At the tip of each drone arm one part joins tube, motor and speed controller, 600 a year; measure from where the rotor's axis crosses the arm's, x outward, z up, in mm. A 35 mm sleeved carbon tube ends at x −4 and is gripped over 38 mm with a separate lower clamp half (M4 at x −33, y ±21.65; 4 mm dowel at x −23), and a 90 mm motor base sits at z 24 on four M4 at (±12.5, ±21.65), put in from below, the inner two through the clamp as well. The controller, 24 wide and 14 high, runs from x −69 to 21 with its underside at z −7 on a 0.5 mm pad, held by M3 from below at x 2 and 14, and a cap closes the front at x 30 with M2.5 at y ±17.5, z 14 and −5.5; the motor lifts 85 N, twists with 3 N m, and the controller needs cooling.

The part must hold the motor square to the tube and carry heat away, so it is milled from 6061-T6 and anodised.

The rear is the upper half of the tube's seat, 38 mm long. The bay cuts into the crown of its last 5 mm, so it is whole over 33 mm. Its lower face stops 0.5 mm above the tube's axis, so the clamp half closes on the tube and not on the mount. A pressed dowel stops the tube from turning.

The front is a bay 29 mm wide, open to the top and front. The controller slides in from the end with 2.5 mm each side, and motor and cap close the bay. Its walls are 6 mm thick, which puts the cap's M2.5 threads in the middle of them. The floor is 12.5 mm thick and takes the controller's heat.

The motor and clamp screws lie outside the 41 mm body, so each gets a rib of 4.5 mm radius instead of a wider block. The outer two motor screws bear on a step at z −10, and the inner two on the clamp half, which is stepped at the same height; this keeps all four to 40 mm long.

The model, in FreeCAD:

```python
"""Motor mount."""

import math
import FreeCAD as App
import Part
from FreeCAD import Vector

PITCH = {2.5: 0.45, 3: 0.5, 4: 0.7, 5: 0.8, 6: 1}
CLEAR = {2.5: 2.9, 3: 3.4, 4: 4.5, 5: 5.5}
PIN_GRIP = 0.02  # seats of m6 dowel pins are reamed so much under size
TUBE_D = 35
TUBE_END = -4
SLEEVE_L = 38
MOUNT_BACK, MOUNT_FRONT, MOUNT_HALF, MOUNT_TOP, MOUNT_LOW = TUBE_END - SLEEVE_L, 30, 20.5, 24, -20
MOUNT_STEP_Z = -10
MOUNT_KEEL = 17
CLAMP_GAP = 0.5
CLAMP_THREAD = 11
MOTOR_PCD, RIB_R = 50, 4.5
RIB_X, RIB_Y = MOTOR_PCD / 4, MOTOR_PCD / 2 * math.sin(math.radians(60))
MOTOR_SCREWS = [(x, y) for x in (-RIB_X, RIB_X) for y in (RIB_Y, -RIB_Y)]
CLAMP_SCREWS = [(MOUNT_BACK + 9, y) for y in (RIB_Y, -RIB_Y)]
DOWEL_X = TUBE_END - SLEEVE_L / 2
BAY_HALF, BAY_BACK, BAY_FLOOR = 14.5, -9, -7.5
ESC_SCREW_XS = (2, 14)
CAP_THREAD = 6.5
CAP_SCREWS = [(y, z) for z in (14, -5.5) for y in (17.5, -17.5)]
UP = (0, 0, 1)


def drilled_depth(d, thread):
    return thread + 2.5 * PITCH[d]


def block(xs, ys, zs):
    return Part.makeBox(xs[1] - xs[0], ys[1] - ys[0], zs[1] - zs[0], Vector(xs[0], ys[0], zs[0]))


def bore(part, at, along, d, depth):
    return part.cut(Part.makeCylinder(d / 2, depth, Vector(*at), Vector(*along)))


def tapped(part, at, along, d, depth):
    part = bore(part, at, along, d, depth)
    return bore(part, at, along, d - PITCH[d], drilled_depth(d, depth))


def mount_plan():
    """The mount from above, with a rib round each screw."""
    # centre of the fillet at a rib's foot, from the centre of the rib
    rise = MOUNT_HALF + RIB_R - RIB_Y
    run = math.sqrt((2 * RIB_R) ** 2 - rise ** 2)
    middle = (math.pi / 2 + math.asin(rise / (2 * RIB_R))) / 2
    flank = [
        (-run, MOUNT_HALF),
        (-run + RIB_R * math.cos(middle), MOUNT_HALF + RIB_R - RIB_R * math.sin(middle)),
        (-run / 2, RIB_Y + rise / 2),
    ]
    rib = flank + [(0, RIB_Y + RIB_R)] + [(-x, y) for x, y in reversed(flank)]

    edges = []
    for side in (1, -1):
        last = Vector(MOUNT_BACK, side * MOUNT_HALF, 0)
        for rib_x in sorted({x for x, y in CLAMP_SCREWS + MOTOR_SCREWS}):
            points = [Vector(rib_x + x, side * y, 0) for x, y in rib]
            edges.append(Part.LineSegment(last, points[0]).toShape())
            for i in (0, 2, 4):
                edges.append(Part.Arc(*points[i:i + 3]).toShape())
            last = points[-1]
        edges.append(Part.LineSegment(last, Vector(MOUNT_FRONT, side * MOUNT_HALF, 0)).toShape())
    for x in (MOUNT_BACK, MOUNT_FRONT):
        edges.append(Part.LineSegment(Vector(x, -MOUNT_HALF, 0), Vector(x, MOUNT_HALF, 0)).toShape())
    return Part.Face(Part.Wire(Part.sortEdges(edges)[0]))


mount = mount_plan().translated(Vector(0, 0, MOUNT_STEP_Z)).extrude(Vector(0, 0, MOUNT_TOP - MOUNT_STEP_Z))
mount = mount.fuse(block((TUBE_END, MOUNT_FRONT), (-MOUNT_KEEL, MOUNT_KEEL), (MOUNT_LOW, MOUNT_STEP_Z))).removeSplitter()
mount = mount.cut(block((MOUNT_BACK, TUBE_END), (-TUBE_D, TUBE_D), (MOUNT_LOW, CLAMP_GAP)))
mount = bore(mount, (TUBE_END, 0, 0), (-1, 0, 0), TUBE_D, SLEEVE_L)

# bay for the speed controller
bay = block((BAY_BACK, BAY_BACK + 2 * MOUNT_FRONT), (-BAY_HALF, BAY_HALF), (BAY_FLOOR, MOUNT_TOP))
bay_corners = [
    e for e in bay.Edges
    if abs(e.CenterOfMass.x - BAY_BACK) < 0.01 and abs(abs(e.CenterOfMass.y) - BAY_HALF) < 0.01
]
mount = mount.cut(bay.makeFillet(RIB_R, bay_corners))

for x, y in MOTOR_SCREWS:
    mount = bore(mount, (x, y, MOUNT_STEP_Z), UP, CLEAR[4], MOUNT_TOP - MOUNT_STEP_Z)
for x, y in CLAMP_SCREWS:
    mount = tapped(mount, (x, y, CLAMP_GAP), UP, 4, CLAMP_THREAD)
mount = bore(mount, (DOWEL_X, 0, 0), UP, 4 - PIN_GRIP, MOUNT_TOP)
for x in ESC_SCREW_XS:
    mount = bore(mount, (x, 0, MOUNT_LOW), UP, CLEAR[3], BAY_FLOOR - MOUNT_LOW)
for y, z in CAP_SCREWS:
    mount = tapped(mount, (MOUNT_FRONT, y, z), (-1, 0, 0), 2.5, CAP_THREAD)

result = mount.removeSplitter()
Part.show(result)
```
